A demonstration figure has bare forearms without hands, 103 mm from elbow to tip, and needs two a year that fit either side. Take the elbow axis as datum, with x outward from the forearm's centreline. The upper arm's bush flange bears at x = −4.5; the upper arm's end sweeps a radius of 14.5 mm round the axis beside that face. The pivot screw has a 6 mm shoulder and an M5 thread, and stands in a pressed steel cup, 9 mm across and 4 mm deep. At 68.5 mm down, a cylinder's rod end turns on a 5.95 mm journal, 9.2 mm long, with its 9 mm head outward. A 9 mm washer and an M3 screw in the journal's end hold it from the inner side. The rod lies at x = 12, and a 7.5 mm spring round it reaches 26 mm from the pin. The cylinder pushes with 51 N, and a visitor may pull the tip with 20 N.

Everything mounts from the inner or outer side, so the forearm is symmetrical from front to back. Turned round half a turn, the same piece fits the other arm. It is 20 mm bar in 6061-T6, turned between centres and flatted from both sides.

The inner flat at x = −4.5 runs to 20 mm below the axis, beyond the 14.5 mm that the upper arm's end sweeps. It leaves 14.5 mm of bar for the cup's recess and the M5 thread.

The spring comes in to x = 8.25, where a full bar would reach 10. An outer flat at x = 2.5, from 22 to 85 mm down, clears it and gives the rod end its seat. Behind the journal a notch leaves a 9 mm web, 0.2 mm less than the journal's length, so the joint stays free.

The tug bends the bar with 1.6 N m where this flat begins, which is only a few megapascals.

CAD program (build123d, mm):

```python
"""Forearm."""

import math
from build123d import *

BAR_D = 20  # the bar is turned to this
BAR_EDGE = 0.8  # chamfer on the bars' ends
CENTRE_D, CENTRE_DEPTH, CENTRE_MOUTH = 2.5, 5, 4  # 60 degree centre holes
LEAD = 0.3  # lead-in of the cup's recess and the journal's bore
PAST = 30  # how far a cut runs past the bar
PIVOT_M = 5
CUP_D = 9
CUP_LONG = 4
FLANGE_T = 1
JOURNAL_D = 6
JOURNAL_WEB = 9
NOTCH_W = 10  # notch for the rod end's screw
LIMB_FLAT = 2.5  # the long outer flat, from the bar's axis
ARM_LAP = 6
FOREARM_X, FOREARM_TAIL, FOREARM_LONG, FOREARM_PIN = 11.5, 11, 103, 68.5
FOREARM_LAP, FOREARM_LAP_TO, FOREARM_FLAT = FOREARM_X - ARM_LAP - FLANGE_T, 20, (22, 85)
X = Vector(1, 0, 0)
Z = Vector(0, 0, 1)
CUT = Mode.SUBTRACT


def block(xs, ys, zs, mode=Mode.ADD):
    """A box between the given bounds."""
    with Locations((sum(xs) / 2, sum(ys) / 2, sum(zs) / 2)):
        Box(*(abs(b - a) for a, b in (xs, ys, zs)), mode=mode)


def flat(side, height, start, end):
    """Mills the bar's side ("+x", "-y", ...) down to that height over the axis, from z = start to end."""
    sign = 1 if side[0] == "+" else -1
    depth, across = (sign * height, sign * PAST), (-PAST, PAST)
    block(*((depth, across) if side[1] == "x" else (across, depth)), (start, end), CUT)


def turned(outline, at=(0, 0, 0), along=Z, mode=Mode.ADD):
    """A body of revolution from its (radius, height) outline."""
    with BuildPart() as body:
        with BuildSketch(Plane.XZ):
            Polygon(*outline, align=None)
        revolve(axis=Axis.Z)
    add(body.part.moved(Location(Plane(at, z_dir=along))), mode=mode)


def pin(d, start, end, at=(0, 0, 0), along=Z, edge=0, mode=Mode.ADD):
    """A cylinder, with both ends chamfered by edge."""
    r = d / 2
    rim = [(r - edge, start), (r, start + edge), (r, end - edge), (r - edge, end)] if edge else [(r, start), (r, end)]
    turned([(0, start), *rim, (0, end)], at, along, mode)


def hole(d, depth, at, along, lead=LEAD, point=True):
    """A drilled hole, from a face at `at` inward, with its lead-in and the drill's point."""
    r = d / 2
    mouth = [(r + lead, 0), (r, lead)] if lead else [(r, 0)]
    turned([(0, 0), *mouth, (r, depth), (0, depth + (0.3 * d if point else 0))], at, along, CUT)


def centre_hole(z, inward):
    hole(CENTRE_D, CENTRE_DEPTH, (0, 0, z), inward, 0)
    turned([(0, 0), (CENTRE_MOUTH / 2, 0), (0, CENTRE_MOUTH / 2 / math.tan(math.radians(30)))], (0, 0, z), inward, CUT)


def limb(start, end, centres=(True, True)):
    """The turned blank of a limb."""
    pin(BAR_D, start, end, edge=BAR_EDGE)
    for z, inward, drilled in zip((start, end), (Z, -Z), centres):
        if drilled:
            centre_hole(z, inward)


def pivot_seat(at, along):
    """The through thread for a pivot screw, and the recess for its cup."""
    hole(PIVOT_M, BAR_D, at, along, 0)
    hole(CUP_D, CUP_LONG, at, along, point=False)


def rod_end_bearing(z):
    """Reamed bearing of a rod end across the long flat, and the notch for its screw."""
    flat("-x", JOURNAL_WEB - LIMB_FLAT, z - NOTCH_W / 2, z + NOTCH_W / 2)
    hole(JOURNAL_D, JOURNAL_WEB, (LIMB_FLAT, 0, z), -X)


with BuildPart() as arm:
    limb(-FOREARM_LONG, FOREARM_TAIL)
    flat("-x", FOREARM_LAP, -FOREARM_LAP_TO, FOREARM_TAIL)
    flat("+x", LIMB_FLAT, -FOREARM_FLAT[1], -FOREARM_FLAT[0])
    rod_end_bearing(-FOREARM_PIN)
    pivot_seat((-FOREARM_LAP, 0, 0), X)

result = arm.part
```
